The power switch of a toy quadcopter sits on a circuit board, well below the outer cover. This part passes a fingertip's push down to it.

Datum: top of the switch's plunger, on its axis; mm.

- The plunger is 3.5 in diameter, travels 0.25 and needs 1.6 N. The switch's body begins 6 below the datum.
- The cover's outer face crosses the axis 11.1 above the datum. It is 1.1 thick, slopes 6.3 degrees, arches across the slope to an outer radius of 19.6 and has a 7.1 hole.
- Right under the cover lies foam, 3.2 thick, with an 8.5 hole on the same axis. It is lowered over the part before the cover goes on.
- The part must be in place before the cover goes on, and must not escape through the cover's hole.
- It must not be pressed when the craft lies on its back, nor when someone leans on the cover.
- 100,000 a year, fitted by hand without glue.

The switch gives only 0.25 mm of travel, so the fit on its plunger must have no play. A socket 3 mm deep grips the 3.5 mm plunger on three lands that stand 0.1 mm into it; between them the bore is clear, so it pushes on by hand.

The head is 6.4 mm across, which leaves 0.35 mm all round in the cover. Its top lies about 0.2 mm below the lowest point of the hole's edge, so a flat surface can't press it, and a shallow dish shows the finger where to go. A 7.9 mm flange is wider than the cover's hole and keeps the button in, yet leaves 0.3 mm all round in the foam's. It sits just over 0.9 mm under the cover, so a cover that is leaned on doesn't hold the switch down.

It is polypropylene, cored out above the plunger to keep the walls thin. The mould parts under the flange, and a stepped pin forms the socket.

The model, in FreeCAD:

```python
"""Power button. The brief's datum, the top of the plunger, lies at z = 3 on the z axis."""

from math import acos, cos, degrees, radians, sin, tan

import FreeCAD as App
import Part
from FreeCAD import Vector

DRAFT, CRUSH, RELIEF = 1, 0.1, 0.06  # degrees; how far the lands of a press fit stand into the shaft, and the bore between them clear of it
HUMP_R = 18.5
HUMP_Z = -4.6
HUMP_SLOPE = 6.3
COVER_WALL = 1.1
BUTTON_X = 9.5
BUTTON_D = 6.4
BUTTON_FLANGE_D = 7.9
BUTTON_SINK = 0.3
BUTTON_DISH_D = 3.8
BOARD = (37, 26, 1)
BOARD_Z = -7.5
BOARD_TOP = BOARD_Z + BOARD[2]
SWITCH_H = 9.5
PLUNGER_D = 3.5


def crest(x):
    """Height of the pod cover's top."""
    return HUMP_Z - x * tan(radians(HUMP_SLOPE)) + (HUMP_R + COVER_WALL) / cos(radians(HUMP_SLOPE))


def post(z0, z1, d, draft=DRAFT):
    """A round boss or hole of diameter d at z0, narrowing toward z1."""
    h = abs(z1 - z0)
    return Part.makeCone(d / 2, d / 2 - h * tan(radians(draft)), h, Vector(0, 0, z0), Vector(0, 0, z1 - z0))


def seat(z0, z1, d, crush=CRUSH):
    """A straight bore for a shaft of diameter d: clear all round but for three lands, which the shaft crushes."""
    r = d / 2 + RELIEF
    half = degrees(acos((d / 2 - crush) / r))  # half the angle that a land takes up

    def at(angle):
        return Vector(r * cos(radians(angle)), r * sin(radians(angle)), z0)

    lands = []
    for a in (60, 180, 300):
        lands.append(Part.LineSegment(at(a - half), at(a + half)).toShape())
        lands.append(Part.Arc(at(a + half), at(a + 60), at(a + 120 - half)).toShape())
    hole = Part.Face(Part.Wire(lands)).extrude(Vector(0, 0, z1 - z0))
    lead_in = Part.makeCone(r + 0.15, d / 2 - crush - 0.05, 0.45, Vector(0, 0, z0))
    return hole.fuse(lead_in).removeSplitter()


PLUNGER_TOP = BOARD_TOP + SWITCH_H
BUTTON_TOP = crest(BUTTON_X + BUTTON_D / 2) - BUTTON_SINK  # under the cover all round, so that it isn't pressed with the craft on its back
BUTTON_RIM_Z = crest(BUTTON_X) - 3.7  # leaves 0.9 between flange and cover, so that the cover never holds the switch down


def make_power_button():
    mouth = PLUNGER_TOP - 3
    stem = Part.makeCone(2.8, 2.95, BUTTON_RIM_Z - mouth, Vector(0, 0, mouth))
    cap = Part.makeCone(BUTTON_D / 2, BUTTON_D / 2 - 0.05, BUTTON_TOP - BUTTON_RIM_Z, Vector(0, 0, BUTTON_RIM_Z))
    cap = cap.makeFillet(0.5, [e for e in cap.Edges if e.CenterOfMass.z > BUTTON_TOP - 0.01])
    flange = post(BUTTON_RIM_Z, BUTTON_RIM_Z + 1.1, BUTTON_FLANGE_D)  # keeps it under the pod cover
    button = stem.multiFuse([cap, flange]).removeSplitter()
    button = button.cut(post(BUTTON_TOP, BUTTON_TOP - 0.2, BUTTON_DISH_D, 45))
    button = button.cut(seat(mouth, PLUNGER_TOP, PLUNGER_D))  # presses on the switch's plunger
    button = button.cut(post(PLUNGER_TOP, BUTTON_TOP - 1.3, 2.9))
    return button.removeSplitter()


result = make_power_button()
Part.show(result)
```
